We need the lid that closes the rear of a screwdriver spindle and carries its cable connector; 1,500 a year.

Datum: the body tube's end face, on its axis.
- **Tube:** 50 mm square outside, the two sides at ±x crowned to 52, corners R1.5. Inside it is 45.6 square, with round bosses of radius 3.2 at the four M2.5 threads, which lie at x, y = ±21.5 and may be 0.2 off.
- **Connector:** M15 x 1 with two flats 13.5 apart, facing ±y, which must stop it turning. Its 17 mm hexagon collar rests outside, 5.5 above the datum. 6.5 mm of thread reach inward, for a 2 mm nut 17 across flats.
- **Circuit board:** 41 x 33.3 mm, from y = -13 to 20.3, its face 1.5 below the datum, with M2 screws at x = ±17.5, y = 0. Two solder clips 2.3 across stand 1 mm proud of it, at (-10.1, 4.85) and (-10.1, 18.15).

Connector shell and board screws must be joined electrically through the lid. Dry hall, IP40.

The lid has to locate in the tube, clamp a connector and conduct. I mill it from 6061 and anodise it, with the seats of connector, nut and board masked and the M2 threads plugged, so that all of them stay bare.

A 1.5 mm spigot, 45 mm across flats, enters the tube with 0.3 mm a side. Its corners are cut to 53 mm across, which clears the bosses by 0.7 mm. The spigot's end face is also the board's seat.

A 30 mm pocket leaves a 3 mm panel under the connector and gives a tool room round the nut. The panel hole is 15.1 mm with flats 13.6 apart, so the connector can't turn. The board's M2 threads lie outside the pocket, in full metal. One more 4 mm hole, 2 mm deep, takes the solder clip that lies outside the pocket.

The cap screws sink into 5.2 mm counterbores. That leaves a knurled head, up to 4.68 mm, 0.26 mm a side, enough for threads that lie 0.2 mm off. Counterbores of 5 mm would do for a plain 4.5 mm head, with 0.25 mm a side, but leave a knurled one only 0.16 mm, which is too little. The wall between counterbore and flat side is 0.9 mm. The top falls about 0.7 mm towards its corners.

CAD program (FreeCAD, mm):

```python
"""Rear cap."""

import math
import FreeCAD as App
import Part
from FreeCAD import Vector

EDGE = 0.3  # broken edges
PITCH = {2: 0.4, 2.5: 0.45, 3: 0.5}  # metric coarse
CLEAR = {2: 2.4, 2.5: 2.9, 3: 3.4}  # ISO 273 medium
DRILL_POINT = 118
BODY = 50  # square, at its corners
CROWN = 1  # of the two sides at ±x
CORNER_R = 1.5
REAR_CAP = 5.5
DOME_D, DOME_FALL = 40, 0.7  # the rear cap falls away from this circle to its corners
PORT_SQUARE = 43  # the cap screws
CAP_SCREW = 2.5
CAP_SCREW_GRIP = 2
CAP_SCREW_BORE = 5.2  # a knurled head, up to 4.68, on a thread 0.2 off
PLUG_H, PLUG_AF, PLUG_DIAGONAL, PLUG_R = 1.5, 45, 53, 2  # the spigot in the tube
REAR_POCKET_D, REAR_PANEL = 30, 3
SOCKET_D = 15
SOCKET_FLATS = 13.5
SOCKET_PLAY = 0.05
SOCKET_HOLE_R = 1.6
CAP_BOARD_SCREW = 2
CAP_BOARD_SCREW_X = 17.5
CAP_BOARD_TAP = 4.2
CAP_BOARD_DRILL = 5
MOTOR_SOCKET_AT = (-5.5, 11.5)
PEG_BACK = 4.6
PEG_SPAN = 13.3
PEG_ROOM_D = 4
PEG_ROOM = 2


def around(d, count, start=0):
    """Points on a pitch circle."""
    return [(d / 2 * math.cos(a), d / 2 * math.sin(a)) for a in (math.radians(start + 360 * k / count) for k in range(count))]


def point_of(d):
    """Length of a drill's point."""
    return d / 2 / math.tan(math.radians(DRILL_POINT / 2))


def drilled(d, depth):
    """A blind hole from z = 0 up, with the drill's point."""
    return Part.makeCylinder(d / 2, depth).fuse(Part.makeCone(d / 2, 0, point_of(d), Vector(0, 0, depth)))


def tapped(d, thread, depth):
    """A blind tapped hole from z = 0 up."""
    core = d - PITCH[d]
    return Part.makeCylinder(d / 2, thread).fuse(drilled(core, depth))


def rounded_prism(outline, height, r):
    """An outline extruded up from z = 0, with its upright edges rounded."""
    prism = Part.Face(outline).extrude(Vector(0, 0, height))
    return prism.makeFillet(r, [e for e in prism.Edges if e.BoundBox.ZLength > height / 2])


def crowned_outline(x, y, crown_x):
    """Flat front and back, arcs at the sides."""
    return Part.Wire([
        Part.LineSegment(Vector(-x, -y, 0), Vector(x, -y, 0)).toShape(),
        Part.Arc(Vector(x, -y, 0), Vector(crown_x, 0, 0), Vector(x, y, 0)).toShape(),
        Part.LineSegment(Vector(x, y, 0), Vector(-x, y, 0)).toShape(),
        Part.Arc(Vector(-x, y, 0), Vector(-crown_x, 0, 0), Vector(-x, -y, 0)).toShape(),
    ])


def body_outline():
    """Flat front and back, crowned sides."""
    h = BODY / 2
    return crowned_outline(h, h, h + CROWN)


def plug_outline():
    """The spigot: it clears the tube's screw bosses."""
    a = PLUG_AF / 2
    b = PLUG_DIAGONAL / math.sqrt(2) - a
    points = [(a, -b), (a, b), (b, a), (-b, a), (-a, b), (-a, -b), (-b, -a), (b, -a), (a, -b)]
    return Part.makePolygon([Vector(x, y, 0) for x, y in points])


CAP_SCREWS = [(x * PORT_SQUARE / 2, y * PORT_SQUARE / 2) for x, y in ((1, 1), (-1, 1), (-1, -1), (1, -1))]
CAP_BOARD_SCREWS = around(2 * CAP_BOARD_SCREW_X, 2)
PEGS = [(MOTOR_SOCKET_AT[0] - PEG_BACK, MOTOR_SOCKET_AT[1] + side * PEG_SPAN / 2) for side in (-1, 1)]


def socket_hole():
    """M15 panel hole with two flats that clock the socket."""
    r = SOCKET_D / 2 + SOCKET_PLAY
    y = SOCKET_FLATS / 2 + SOCKET_PLAY
    return crowned_outline(math.sqrt(r**2 - y**2), y, r)


cap = rounded_prism(body_outline(), REAR_CAP, CORNER_R)
dome_foot = DOME_D / 2 + REAR_CAP * (BODY / math.sqrt(2) - DOME_D / 2) / DOME_FALL  # the dome's radius at z = 0
cap = cap.common(Part.makeCone(dome_foot, DOME_D / 2, REAR_CAP))

plug = rounded_prism(plug_outline(), PLUG_H, PLUG_R)
plug = plug.makeChamfer(EDGE, [e for e in plug.Edges if e.BoundBox.ZMax < PLUG_H / 2])
cap = cap.fuse(plug.translated(Vector(0, 0, -PLUG_H))).removeSplitter()

pocket_h = REAR_CAP + PLUG_H
cap = cap.cut(Part.makeCylinder(REAR_POCKET_D / 2, pocket_h, Vector(0, 0, REAR_CAP - REAR_PANEL - pocket_h)))
cap = cap.cut(rounded_prism(socket_hole(), REAR_CAP, SOCKET_HOLE_R))
for x, y in CAP_SCREWS:
    cap = cap.cut(Part.makeCylinder(CLEAR[CAP_SCREW] / 2, REAR_CAP, Vector(x, y, 0)))
    cap = cap.cut(Part.makeCylinder(CAP_SCREW_BORE / 2, REAR_CAP, Vector(x, y, CAP_SCREW_GRIP)))
for x, y in CAP_BOARD_SCREWS:
    cap = cap.cut(tapped(CAP_BOARD_SCREW, CAP_BOARD_TAP, CAP_BOARD_DRILL).translated(Vector(x, y, -PLUG_H)))
# room for the clip that lies outside the pocket
cap = cap.cut(drilled(PEG_ROOM_D, PEG_ROOM).translated(Vector(*PEGS[1], -PLUG_H)))

result = cap.removeSplitter()
Part.show(result)
```
